The cooling core of a portable chiller needs a support that holds it off the floor and closes the air duct below it. Origin: the core's vertical axis at the floor's top face; x to the rear, y to the left.

- Core: stands at z 24.5 on two bars, each 10 × 114 mm, centred on x ±12, with M4 threads at y ±51.5.
- Water header, welded to the core: 16 mm pipe along y at z 12.5, from y −30 to 48 including its hose barb.
- Floor: M3 screws come up at x ±71.5, y −34 and 44.
- Duct walls: inner faces x ±63.5, M3 screws at z 12.5, y −21 and 32. The fan wall's inner face is at y 74.
- Air grille: two 1.5 mm toes at x ±62.75 stand here and hook down 3 mm between y −69 and −66. The case wall is at y −69.5.

Core, fans and duct weigh about 4 kg; a jerk on the handle makes that 160 N downwards. We build 2,000 a year.

The core already has its header welded on when it meets this part, so the shelf must pass over the pipe. A slot of 17 × 79 mm does that, with 0.5 mm all round, and the core's bars bear on both sides of it.

I fold a top-hat shape from 1.5 mm 5052 aluminium, powder coated: two legs, a foot flange on each, and a top 24.5 mm above the floor. The legs stand 0.15 mm inside the duct walls, which leaves room for the powder. Clinch nuts in legs and feet take the M3 screws.

If the core added no stiffness, each bar would put 80 N at 51 mm from a leg, or 4.1 N·m. Beside the slot 63.5 mm of sheet remains: 63.5 × 1.5² / 6 = 24 mm³, so about 170 MPa. That is below the alloy's yield of roughly 190 MPa.

At the grille the top widens to 130 mm, with a notch at each corner for the toes.

The part in OpenSCAD (millimetres):

```openscad
// Shelf. Carries the core above the lower header
// Drawn in the case's coordinates: the brief's origin lies at x 100, y -24, z 7.5 here.

$fn = 96;

T = 1.5;
BEND_R = 1.5;
BEND = T + BEND_R;
HALF = 95;
BOTTOM = 6;
FLOOR = BOTTOM + T;
INNER = HALF - T;
COAT = 0.15;  // room for the powder between nested sheets
M4_CLEAR = 4.5;
M3_CLINCH = 4.2;
CORE_X = 100;
CORE_Y = -24;
CORE_Z = 158.5;
OPENING_W = 130;
GRILLE_W = 127;
TOE_PLAY = 0.7;
TOE_ROOM = 5.3;
COLD_T = 6;
MODULE_T = 4;
BASE_T = 10;
BASE_H = 253;
CLAMP_Y = 51.5;
BASE_X = COLD_T / 2 + MODULE_T;
HEADER_D = 16;
HEADER_L = 60;
SHELF_Z = CORE_Z - BASE_H / 2;
DUCT_FRONT = CORE_X - GRILLE_W / 2;
DUCT_REAR = CORE_X + GRILLE_W / 2;
FAN_Y = 51.5;
BARB_L = 18;

front = DUCT_FRONT + COAT;
rear = DUCT_REAR - COAT;
flange = 14;
strip_front = -68;
strip_rear = 35;
eps = 0.01;

// The space under the sheet's upper face, with its bends rounded.
module under_sheet() {
    margin = flange + 20;
    offset(r = -BEND_R) offset(delta = BEND_R)
        offset(r = BEND) offset(delta = -BEND)
            polygon([
                [front - margin, FLOOR - 20],
                [rear + margin, FLOOR - 20],
                [rear + margin, FLOOR + T],
                [rear, FLOOR + T],
                [rear, SHELF_Z],
                [front, SHELF_Z],
                [front, FLOOR + T],
                [front - margin, FLOOR + T]
            ]);
}

module folded_section() {
    intersection() {
        difference() {
            under_sheet();
            offset(delta = -T) under_sheet();
        }
        translate([front - flange, FLOOR - 1])
            square([rear - front + 2 * flange, SHELF_Z - FLOOR + 2]);
    }
}

module folded() {
    translate([0, strip_rear, 0])
        rotate([90, 0, 0])
            linear_extrude(strip_rear - strip_front)
                folded_section();
}

// A plate flush with the top of the shelf, from its edge at the grille towards the fan wall.
module top_plate(width, depth) {
    translate([CORE_X - width / 2, 0.5 - INNER, SHELF_Z - T])
        cube([width, depth, T]);
}

module header_slot() {
    translate([CORE_X, CORE_Y + BARB_L / 2])
        square([HEADER_D + 1, HEADER_L + BARB_L + 1], center = true);
}

module top_cuts() {
    translate([0, 0, SHELF_Z - T - eps])
        linear_extrude(T + 2 * eps) {
            header_slot();
            for (x = [DUCT_FRONT, DUCT_REAR])  // notches for the grille's toes
                translate([x, -INNER])
                    square([2 * (T + TOE_PLAY), 2 * TOE_ROOM], center = true);
        }
}

module shelf_to_core() {
    for (s = [-1, 1], y = [-CLAMP_Y, CLAMP_Y])
        translate([CORE_X + s * (BASE_X + BASE_T / 2), CORE_Y + y, SHELF_Z - T - eps])
            cylinder(d = M4_CLEAR, h = T + 2 * eps);
}

module floor_to_shelf() {
    for (x = [DUCT_FRONT - 8, DUCT_REAR + 8], y = [-58, 20])
        translate([x, y, FLOOR - eps])
            cylinder(d = M3_CLINCH, h = T + 2 * eps);
}

// Each hole runs through both side walls.
module baffle_to_shelf() {
    for (y = [-45, 8])
        translate([CORE_X, y, 20])
            rotate([0, 90, 0])
                cylinder(d = M3_CLINCH, h = OPENING_W, center = true);
}

difference() {
    union() {
        folded();
        top_plate(rear - front - 2 * BEND, INNER + FAN_Y - T - 1);
        top_plate(OPENING_W, 15);
    }
    top_cuts();
    shelf_to_core();
    floor_to_shelf();
    baffle_to_shelf();
}
```
